The bed of a welding positioner rests on feet that stick out sideways from its rails. Each foot is levelled and anchored outside the rail, so it wants to bend upward. Design the rib that stiffens it.

- Rail: vertical side 100 mm high, its lower edge level with the foot's top, corners of 10 mm radius
- Foot: plate 15 mm thick and 110 mm wide, reaching 95 mm out from the rail's side
- Jack screw and anchor, both M12 hexagon, 60 mm out from the rail and 32 mm either side of the foot's middle; a spanner must reach them
- Load: up to 4.4 kN upward at the jack screw
- Rail and foot are mild steel
- 400 a year

The moment at the rail is 4.4 kN × 60 mm = 264 N m. The 15 mm foot alone would carry it at about 64 MPa, but it would flex, and the bed's level depends on it. An upright rib 12 mm thick and 75 mm high sees only about 23 MPa on its own and is far stiffer.

I cut it by laser from S235 plate as a triangle with blunt ends. It runs 70 mm out along the foot, past the bolts, and stops 25 mm short of the foot's edge. At 75 mm high it ends on the flat of the rail's side, below the upper corner radius. The 12 mm lands at both tips give the welds a solid end instead of a feather edge that burns away.

Set on the foot's middle, it leaves about 16 mm to each bolt head's corners.

The part in build123d (millimetres):

```python
"""Foot gusset, drawn lying flat: x runs out from the rail's side, y up from the foot's top."""

from build123d import *

WAYS = {"+X": (1, 0, 0), "-X": (-1, 0, 0), "+Y": (0, 1, 0), "-Y": (0, -1, 0), "+Z": (0, 0, 1), "-Z": (0, 0, -1)}


def at(way, level, point=(0, 0)):
    """A place on a face that looks along way; point holds the two other coordinates in the order x, y, z."""
    origin = list(point)
    origin.insert("XYZ".index(way[1]), level)
    return Location(Plane(tuple(origin), x_dir=(0, 1, 0) if way[1] == "X" else (1, 0, 0), z_dir=WAYS[way]))


def on(way, level, points):
    return [at(way, level, point) for point in points]


def corners(width, height, centre=(0, 0)):
    return [(centre[0] + a * width / 2, centre[1] + b * height / 2) for a, b in ((-1, -1), (1, -1), (1, 1), (-1, 1))]


def spun(outline):
    """The solid of an outline of (radius, z) about z."""
    return Solid.revolve(Face(Wire.make_polygon([(r, 0, z) for r, z in outline])), 360, Axis.Z)


def revolved(outline, places=(Location(),), mode=Mode.ADD):
    add([place * spun(outline) for place in places], mode=mode)


def tube_outline(bore, outside, z0, z1):
    return [(bore / 2, z0), (outside / 2, z0), (outside / 2, z1), (bore / 2, z1)]


def drilled(places, d, depth):
    revolved(tube_outline(0, d, -depth, 0), places, Mode.SUBTRACT)


def rounded(points, radius=0):
    """The face of a polygon with rounded corners."""
    face = Face(Wire.make_polygon([(*point, 0) for point in points]))
    face = face if face.normal_at().Z > 0 else Face(Wire.make_polygon([(*point, 0) for point in points[::-1]]))
    return face.fillet_2d(radius, face.vertices()) if radius else face


def plate(points, thickness, radius=0, z=0, mode=Mode.ADD):
    extrude(Pos(0, 0, z) * rounded(points, radius), thickness, dir=(0, 0, 1), mode=mode)


def pierced(points, d, thickness):
    drilled(on("+Z", thickness, points), d, thickness)


def flat(points, thickness, radius=0, holes=(), windows=()):
    """A cut plate; holes are (points, diameter), windows are (width, height, centre)."""
    with BuildPart() as part:
        plate(points, thickness, radius)
        for where, d in holes:
            pierced(where, d, thickness)
        for width, height, centre in windows:
            plate(corners(width, height, centre), thickness, 12, mode=Mode.SUBTRACT)
    return part.part


width = 70
height = 75
thickness = 12

result = flat([(0, 0), (width, 0), (width, 12), (12, height), (0, height)], thickness)
```
